This piece carries the slide of a small press that shuts glued case flaps. Datum is the slide's centre line at the press's usual setting. Two 30 mm stainless posts end 111 mm above a beam; they stand 45 mm to one side of the centre line, at 10 and 200 along it. The slide's rods are held by two plastic blocks, each 120 wide. One lies from −115 to −85 and takes two M6 screws from above, 15 mm either side of centre, at −100. The other lies from 306 to 376 and has two M8 threads in its underside, on centre at 321 and 361. The press pushes sideways with 400 N, 210 mm above the beam. Hot glue may drip on it. Forty are needed a year, for left and right-hand presses.

The posts are stainless, so I make the plate stainless too and weld it on their tops. It then needs no paint, and dripped glue can be scraped off. A laser-cut flat, 138 by 491 by 10 mm, does the whole job. It is symmetrical about its centre line, so the same piece serves posts on either side.

It reaches from the outer end of one block to the outer end of the other, with 9 mm to spare beside them. A plain plate would leave neither block screwed down. So this one has four holes: two M6 threads through the plate, 15 mm either side of centre at −100, and two 9 mm clearance holes on centre at 321 and 361, for M8 screws from below.

The push acts 94 mm above the plate's middle: 38 Nm. If the solid end, 175 mm long less 6 mm for a thread, takes all of it, the stress is 38,000 / (169 × 10² / 6) = 13 MPa. A window of 60 by 216 mm between the blocks saves 1 kg.

The model, in OpenSCAD:

```openscad
// Press shelf.
// Welded on a press's two posts.

$fn = 96;

// x: across the slide's centre line, y: along it, z: up from the beam
PRESS_SHELF_T = 10;
PRESS_HALF = 60;
PRESS_BASE = 121;
PRESS_RANGE = [-25, 60];
SADDLE_Y = [-60, 126];
SADDLE_FOOT_T = 30;
PRESS_HEAD_Y = [306, 376];
PRESS_REST_Y = SADDLE_Y[0] + PRESS_RANGE[0] - SADDLE_FOOT_T;

function pm(half, middle = 0) = [middle - half, middle + half];

module rect(u, v, r) {
    translate([u[0] + r, v[0] + r])
        offset(r = r)
            square([u[1] - u[0] - 2 * r, v[1] - v[0] - 2 * r]);
}

module screw_holes() {
    // M6, for screws from above
    for (x = pm(15))
        translate([x, PRESS_REST_Y + SADDLE_FOOT_T / 2])
            circle(d = 6);
    // clear M8 screws from below
    for (y = pm(20, (PRESS_HEAD_Y[0] + PRESS_HEAD_Y[1]) / 2))
        translate([0, y])
            circle(d = 9);
}

module press_shelf() {
    translate([0, 0, PRESS_BASE - PRESS_SHELF_T])
        linear_extrude(height = PRESS_SHELF_T)
            difference() {
                rect(pm(PRESS_HALF + 9), [PRESS_REST_Y, PRESS_HEAD_Y[1]], 6);
                rect([-30, 30], [60, PRESS_HEAD_Y[0] - 30], 15);
                screw_holes();
            }
}

press_shelf();
```
